This part is the face of a small see-through frog robot for schools; it stands upright on a 3 mm deck and carries a distance sensor behind it, whose two cans serve as eyes. Measured from the middle of the face's lower edge, at the deck's top, the deck has two slots 10.3 x 3.3 mm centred 13 mm to either side and a 3.2 mm hole in the middle for an M3 x 10 screw from below; the sensor's 16 mm cans sit 37.7 mm up at 25.6 mm centres, its round-ended crystal, 10.3 x 3.8 mm, sits 7.3 mm below them, and its M1.6 screws lie on a 42 x 17.4 mm rectangle about the cans' midpoint. The robot may topple on to it, 3,000 are needed a year, and there is no money for moulds.

The face has to show a frog, hold the sensor and let light through, with no mould. I cut it from 3 mm clear green acrylic by laser.

Two overlapping cheeks of 21.5 mm radius make it 68 mm wide. Brows of 14.6 mm radius round the eyes bring it to 52.3 mm high. The eye holes are 16.4 mm, 0.2 mm clear all round the cans, with 9.2 mm of sheet between them. The crystal shows through an 11.6 x 4.2 mm slot as the nose.

The sensor's four 1.7 mm holes are drilled, being little more than half the sheet's thickness across. The upper pair keeps 1.8 mm to the edge.

Two 10 mm tabs with 0.4 mm lead-in chamfers enter the deck. Between them, a T-slot holds an M3 nut 2.4 mm above the edge, and the screw's channel ends at 7.6 mm. The thinnest bridges, between nose and eyes, are 1.4 mm wide.

CAD program (FreeCAD, mm):

```python
"""Face plate."""

import math

import FreeCAD as App
import Part
from FreeCAD import Vector

T = 3.0
SLOT_PLAY = 0.3
TAB_LEAD = 0.4
M3_HOLE = 3.2
SENSOR_HOLE = 1.7
NUT_AF, NUT_H = 5.5, 2.4  # ISO 4032 M3
TEE_SEAT, TEE_DEPTH = 2.4, 7.6  # from a plate's shoulder to its nut, and to the end of the screw's channel
DECK_D = 89.0
FACE_TAB = 10.0
FACE_TAB_X = 13.0
CHEEK_X, CHEEK_Z, CHEEK_R, BROW_R = 12.5, 19.8, 21.5, 14.6
EYE_PITCH, EYE_Z, EYE_HOLE = 25.6, 37.7, 16.4  # for the cans of an HC-SR04
NOSE_DROP, NOSE_W, NOSE_H = 7.3, 11.6, 4.2
LIP_TOP, LIP_LOW = (17.4, 19.5), (17.9, 18.2)  # the corner of the smile
SMILE_TOP, SMILE_LOW, SMILE_TOP_R, SMILE_LOW_R = 12.8, 9.6, 20.0, 10.0
SENSOR_HOLES = (42.0, 17.4)


def plate(edges):
    """A plate of thickness T, its outline given by edges in order."""
    return Part.Face(Part.Wire(edges)).extrude(Vector(0, 0, T))


def flip(p):
    """The point on the other side of the face."""
    return Vector(-p.x, p.y, p.z)


def tee_slot():
    """Channel for an M3 screw and pocket for its nut, running in along +y from a shoulder at y = 0."""
    channel = Part.makeBox(M3_HOLE, TEE_DEPTH, T, Vector(-M3_HOLE / 2, 0, 0))
    pocket_w = NUT_AF + SLOT_PLAY
    pocket = Part.makeBox(pocket_w, NUT_H + SLOT_PLAY, T, Vector(-pocket_w / 2, TEE_SEAT, 0))
    return channel.fuse(pocket).removeSplitter()


def tab(width):
    """A tab with lead-in chamfers, standing out along +y from a shoulder at y = 0."""
    lug = Part.makePolygon([
        Vector(-width / 2, 0, 0),
        Vector(width / 2, 0, 0),
        Vector(width / 2, T - TAB_LEAD, 0),
        Vector(width / 2 - TAB_LEAD, T, 0),
        Vector(-width / 2 + TAB_LEAD, T, 0),
        Vector(-width / 2, T - TAB_LEAD, 0),
        Vector(-width / 2, 0, 0),
    ])
    return Part.Face(lug).extrude(Vector(0, 0, T))


def rounded_vee(bottom, lip, radius):
    """Edges of a vee from the left lip to the right, its point at y = bottom rounded to radius."""
    point = Vector(0, bottom, 0)
    end = Vector(lip[0], lip[1], 0)
    slope = math.atan2(end.y - point.y, end.x)
    run = radius * math.tan(slope)
    touch = point + Vector(math.cos(slope), math.sin(slope), 0) * run
    middle = Vector(0, bottom + radius / math.cos(slope) - radius, 0)
    return [
        Part.LineSegment(flip(end), flip(touch)).toShape(),
        Part.Arc(flip(touch), middle, touch).toShape(),
        Part.LineSegment(touch, end).toShape(),
    ]


def smile():
    """Two rounded vees that meet in the corners of the mouth."""
    top = Vector(LIP_TOP[0], LIP_TOP[1], 0)
    low = Vector(LIP_LOW[0], LIP_LOW[1], 0)
    # the corner's arc runs on tangent from the upper lip
    tangent = top - Vector(0, SMILE_TOP, 0)
    normal = Vector(tangent.y, -tangent.x, 0).normalize()
    chord = low - top
    radius = chord.dot(chord) / (2 * normal.dot(chord))
    outward = Vector(-chord.y, chord.x, 0).normalize()
    middle = top + normal * radius + outward * radius

    edges = rounded_vee(SMILE_LOW, LIP_LOW, SMILE_LOW_R)
    edges.append(Part.Arc(low, middle, top).toShape())
    edges += reversed(rounded_vee(SMILE_TOP, LIP_TOP, SMILE_TOP_R))
    edges.append(Part.Arc(flip(top), flip(middle), flip(low)).toShape())
    return plate(edges)


def nose():
    """Slot with round ends."""
    x, r, y = (NOSE_W - NOSE_H) / 2, NOSE_H / 2, EYE_Z - NOSE_DROP
    return plate([
        Part.LineSegment(Vector(-x, y - r, 0), Vector(x, y - r, 0)).toShape(),
        Part.Arc(Vector(x, y - r, 0), Vector(x + r, y, 0), Vector(x, y + r, 0)).toShape(),
        Part.LineSegment(Vector(x, y + r, 0), Vector(-x, y + r, 0)).toShape(),
        Part.Arc(Vector(-x, y + r, 0), Vector(-x - r, y, 0), Vector(-x, y - r, 0)).toShape(),
    ])


cheek = Part.makeCylinder(CHEEK_R, T, Vector(-CHEEK_X, CHEEK_Z, 0))
cheek = cheek.cut(Part.makeBox(DECK_D, CHEEK_R, T, Vector(-DECK_D / 2, -CHEEK_R, 0)))
brow = Part.makeCylinder(BROW_R, T, Vector(-EYE_PITCH / 2, EYE_Z, 0))
lug = tab(FACE_TAB).rotated(Vector(0, 0, 0), Vector(0, 0, 1), 180)

face = Part.makeBox(2 * CHEEK_X, EYE_Z, T, Vector(-CHEEK_X, 0, 0))
face = face.multiFuse([
    cheek,
    cheek.mirror(Vector(0, 0, 0), Vector(1, 0, 0)),
    brow,
    brow.mirror(Vector(0, 0, 0), Vector(1, 0, 0)),
    lug.translated(Vector(-FACE_TAB_X, 0, 0)),
    lug.translated(Vector(FACE_TAB_X, 0, 0)),
]).removeSplitter()

cutters = [nose(), smile(), tee_slot()]
for side in (-1, 1):
    cutters.append(Part.makeCylinder(EYE_HOLE / 2, T, Vector(side * EYE_PITCH / 2, EYE_Z, 0)))
    for up in (-1, 1):
        place = Vector(side * SENSOR_HOLES[0] / 2, EYE_Z + up * SENSOR_HOLES[1] / 2, 0)
        cutters.append(Part.makeCylinder(SENSOR_HOLE / 2, T, place))
for cutter in cutters:
    face = face.cut(cutter)

result = face.removeSplitter()
Part.show(result)
```
